The motor of a micro servo needs its driving wheel. Count distances from the outer face of the gear it meshes with, positive toward the motor.

The gear has 29 teeth, module 0.2, 20° pressure angle, profile shift -0.45 and an outside diameter of 6.0 mm. Its teeth span 0 to 1.0 mm, and its axis is 3.70 mm from the motor's. It can wander about 0.2 mm endwise as the housing swells. The motor's shaft is 0.6 mm and ends at -0.5 mm. It carries a knurl from -0.4 to 1.2 mm, 0.68 mm over the ridges and 0.56 mm at their roots. The motor's nose begins at 2.9 mm.

Expect 96,500 rpm at no load and 0.15 mN m at stall, reversing constantly, in the open without lubricant. The ratio should be near 3.6:1. 100,000 are needed each year.

At 3.70 mm centres and module 0.2 the two wheels share 37 teeth, so this one has 8. That is few: with standard teeth the root circle would be 1.1 mm, leaving 0.26 mm of plastic round the bore. A profile shift of +0.45 matches the gear's, raises the root to 1.28 mm and the wall to 0.35 mm, and thickens the teeth at their base. The tips are held to 2.1 mm, which leaves 0.09 mm to the gear's roots.

PA6 is light on a shaft that reverses all the time, runs dry and takes the press fit without cracking easily. The 0.58 mm bore sits just above the knurl's roots, so the ridges cut in and carry the torque. A countersink on the motor side starts it on the shaft.

The face is 2.0 mm wide, from -0.6 to 1.4 mm. It covers the whole knurl, and the gear stays in full mesh as it wanders.

The part in build123d (millimetres):

```python
"""Pinion. z = 0 is its outer end, at -0.6 mm from the gear's outer face; +z points toward the motor."""

import math
from build123d import *

MODULE, PRESSURE_ANGLE, SHIFT, BACKLASH, ROOT_R = 0.2, 20, 0.45, 0.04, 0.06
PINION_TEETH = 8
PINION_OD = 2.1
PINION_FACE = 2.0
PINION_BORE = 0.58
LEAD_IN = 0.1


def spur_outline(teeth, outside, shift):
    """Involute teeth, the first on +x."""
    angle = math.radians(PRESSURE_ANGLE)
    pitch = MODULE * teeth / 2
    base, root, tip = pitch * math.cos(angle), pitch - MODULE * (1.25 - shift), outside / 2
    involute = lambda a: math.tan(a) - a
    thick = MODULE * (math.pi / 2 + 2 * shift * math.tan(angle)) - BACKLASH / 2
    half = lambda r: thick / (2 * pitch) + involute(angle) - involute(math.acos(min(base / r, 1)))
    polar = lambda r, a: (r * math.cos(a), r * math.sin(a))
    radii = [root + (tip - root) * k / 6 for k in range(7)]
    step = 2 * math.pi / teeth
    with BuildSketch() as outline:
        with BuildLine():
            for middle in (k * step for k in range(teeth)):
                Spline(*[polar(r, middle - half(r)) for r in radii])
                ThreePointArc(polar(tip, middle - half(tip)), polar(tip, middle), polar(tip, middle + half(tip)))
                Spline(*[polar(r, middle + half(r)) for r in reversed(radii)])
                ThreePointArc(polar(root, middle + half(root)), polar(root, middle + step / 2), polar(root, middle + step - half(root)))
        make_face()
        fillet([v for v in outline.vertices() if math.hypot(v.X, v.Y) < root + 1e-4], ROOT_R)
    return outline.sketch


with BuildPart() as pinion:
    extrude(spur_outline(PINION_TEETH, PINION_OD, SHIFT), PINION_FACE)
    with Locations((0, 0, PINION_FACE)):
        CounterSinkHole(PINION_BORE / 2, PINION_BORE / 2 + LEAD_IN, counter_sink_angle=90)

result = pinion.part
```
